- Servo motor shaft, 8,000 a year. Positions in mm from its front end.
- Pinion: 10-tooth spline socket 11/13, 14 deep, M6 draw screw behind it.
- Seal lips for a 20 mm shaft: 5.5 to 12.5; gearbox oil in front.
- Front bearing, bore 25: 18 to 33, held both ways.
- Rotor stack, bore 28, clocked by a 3.9 mm tab: 50 to 134, with a 5 mm balance ring at each end.
- Brake hub, bore 22, 13 long, from 140; 6 × 6 × 12 key and circlip.
- Rear bearing, bore 17: from 185.5, floating outer ring.
- Resolver rotor, bore 10: 199.7 to 215.7, on a tolerance ring 8 wide.
- A fitter turns the shaft from the rear end with a key.
- 2,700 N across the front end, 18 N m peak, 4,500 rpm, 115 °C.

The socket leaves little steel at the front, where the load is. At its inner end the shaft is 20 mm outside and 13 inside, and 2,700 N at 14 mm bends it with 59 MPa. 42CrMo4 takes that with room for notches, and it can be induction hardened where the splines and the seal's lips work.

I turn it from bar and grind the seats. The steps fall both ways from a 32 mm collar, so each piece goes on from its own end: 25 and 20 mm to the front; 28, 22, 17 and 10 to the rear. The collar's front is the front bearing's shoulder, with a circlip groove on the other side. Bearing seats are 0.01 mm over size and the rotor seat 0.03, for press fits.

A groove 4 mm wide clocks the rotor sheets. The tail has a 5 mm hexagon socket, and an 8.6 mm groove for the tolerance ring. The whole shaft is 217 mm long.

The part in CadQuery (millimetres):

```python
"""Shaft. z runs to the rear, and z = 0 lies 20 behind the front end: add 20 to get the brief's positions."""

import math
import cadquery as cq

TAP_DRILL = {3: 2.5, 4: 3.3, 5: 4.2, 6: 5, 25: 23.5}
DRILL_POINT = 140
LEAD_IN = 0.5
FRONT_BEARING, FRONT_BEARING_AT = (25, 52, 15, 33.6, 43.4), -2  # 6205
REAR_BEARING, REAR_BEARING_AT = (17, 40, 12, 24.4, 32.6), 165.5  # 6203; its outer ring floats
STACK_AT = 30
TAB_W = 4
TAB_DEEP = 2
RING_L = 5
TIP_D, TIP_AT, TIP_LEAD = 20, -20, 1
SOCKET_TEETH, SOCKET_MINOR, SOCKET_MAJOR, SOCKET_L, SOCKET_DRILL = 10, 11, 13, 14, 17  # takes the pinion's shank
DRAW_TAP, DRAW_DRILL = 29, 32  # M6 for the pinion's draw screw
SEAT_AT, COLLAR_D, CORE_SEAT, CORE_PRESS, BEARING_PRESS = -5.5, 32, 28, 0.03, 0.01
HUB_SEAT, HUB_AT, HUB_PLAY, TAIL_D, TAIL_PLAY, END_AT = 22, 120, 0.02, 10, 0.03, 197
HEX_AF, HEX_L, HEX_DRILL = 5, 5, 6.5  # for turning the pinion into mesh
KEY_W = 6
KEY_L = 12
KEY_SHAFT = 3.5
CLIP_SLOT = 1.3
FRONT_CLIP, HUB_CLIP = (23.9, 4.4, 3, 4.2), (21, 4.2, 2.8, 3.6)  # DIN 471: groove, lug, back, gap
BAND_AT = 181.5
BAND_L = 8
BAND_SEAT = 8.6
HUB_L = 13
HUB_FLOAT = 0.1
RESOLVER_AT = 179.7
PLATE_AT = FRONT_BEARING_AT + FRONT_BEARING[2]
COLLAR_END = STACK_AT - RING_L
HUB_END, KEY_AT = HUB_AT + HUB_L + HUB_FLOAT, HUB_AT + HUB_L / 2


def slope(degrees):
    return math.tan(math.radians(degrees))


def turned(x, y, degrees):
    c, s = math.cos(math.radians(degrees)), math.sin(math.radians(degrees))
    return x * c - y * s, x * s + y * c


def point_length(d):
    return d / 2 / slope(DRILL_POINT / 2)


def half_section(corners):
    """Half of a turned shape, as (radius, z)."""
    return cq.Workplane("XZ").polyline(corners).close()


def tapped(d, thread, drilled, start):
    """A blind tapped hole that runs up from z = start."""
    r = TAP_DRILL[d] / 2
    return half_section([(0, start), (d / 2, start), (d / 2, start + thread), (r, start + thread), (r, start + drilled), (0, start + drilled + point_length(2 * r))]).revolve()


def socket_corners():
    pitch = 360 / SOCKET_TEETH
    tooth = [(SOCKET_MINOR / 2, -0.32), (SOCKET_MAJOR / 2, -0.14), (SOCKET_MAJOR / 2, 0.14), (SOCKET_MINOR / 2, 0.32)]
    return [turned(r, 0, (k + share) * pitch) for k in range(SOCKET_TEETH) for r, share in tooth]


def shaft_steps():
    """Each step of the shaft: diameter, from, to."""
    return [(TIP_D, TIP_AT, SEAT_AT), (FRONT_BEARING[0] + BEARING_PRESS, SEAT_AT, PLATE_AT), (COLLAR_D, PLATE_AT, COLLAR_END), (CORE_SEAT + CORE_PRESS, COLLAR_END, HUB_AT),
            (HUB_SEAT - HUB_PLAY, HUB_AT, REAR_BEARING_AT), (REAR_BEARING[0] + BEARING_PRESS, REAR_BEARING_AT, RESOLVER_AT), (TAIL_D - TAIL_PLAY, RESOLVER_AT, END_AT)]


def shaft_grooves():
    """Each groove: diameter, from, to."""
    return [(FRONT_CLIP[0], FRONT_BEARING_AT - CLIP_SLOT, FRONT_BEARING_AT), (HUB_CLIP[0], HUB_END, HUB_END + CLIP_SLOT), (BAND_SEAT, BAND_AT, BAND_AT + BAND_L)]


outline = [(0, TIP_AT)]
for d, start, end in shaft_steps():  # a lead-in at the end from which each seat is loaded
    lead = TIP_LEAD if start == TIP_AT else LEAD_IN
    outline += [(d / 2 - LEAD_IN, start), (d / 2, start + lead)] if start <= PLATE_AT else [(d / 2, start)]
    outline += [(d / 2, end - lead), (d / 2 - LEAD_IN, end)] if start >= PLATE_AT else [(d / 2, end)]
shaft = half_section(outline + [(0, END_AT)]).revolve()
for d, start, end in shaft_grooves():
    shaft = shaft.cut(half_section([(d / 2, start), (COLLAR_D, start), (COLLAR_D, end), (d / 2, end)]).revolve())

# splined socket and draw thread for the gearbox's pinion
shaft = shaft.cut(
    half_section([(0, TIP_AT), (SOCKET_MINOR / 2, TIP_AT), (SOCKET_MINOR / 2, TIP_AT + SOCKET_DRILL), (0, TIP_AT + SOCKET_DRILL + point_length(SOCKET_MINOR))]).revolve()
)
shaft = shaft.cut(cq.Workplane("XY", origin=(0, 0, TIP_AT)).polyline(socket_corners()).close().extrude(SOCKET_L))
shaft = shaft.cut(tapped(6, DRAW_TAP, DRAW_DRILL, TIP_AT))

# hexagon socket in the tail
shaft = shaft.cut(
    half_section([(0, END_AT), (HEX_AF / 2, END_AT), (HEX_AF / 2, END_AT - HEX_DRILL), (0, END_AT - HEX_DRILL - point_length(HEX_AF))]).revolve()
)
shaft = shaft.cut(cq.Workplane("XY", origin=(0, 0, END_AT)).polygon(6, HEX_AF / math.cos(math.radians(30))).extrude(-HEX_L))

# groove that clocks the laminations
shaft = shaft.cut(
    cq.Workplane("YZ", origin=(CORE_SEAT / 2 - TAB_DEEP, 0, (STACK_AT + HUB_AT) / 2))
    .slot2D(HUB_AT - STACK_AT + TAB_W, TAB_W, 90)
    .extrude(2 * TAB_DEEP)
)
shaft = shaft.cut(
    cq.Workplane("YZ", origin=(HUB_SEAT / 2 - KEY_SHAFT, 0, KEY_AT))
    .slot2D(KEY_L, KEY_W, 90)
    .extrude(KEY_W)
)

result = shaft
```
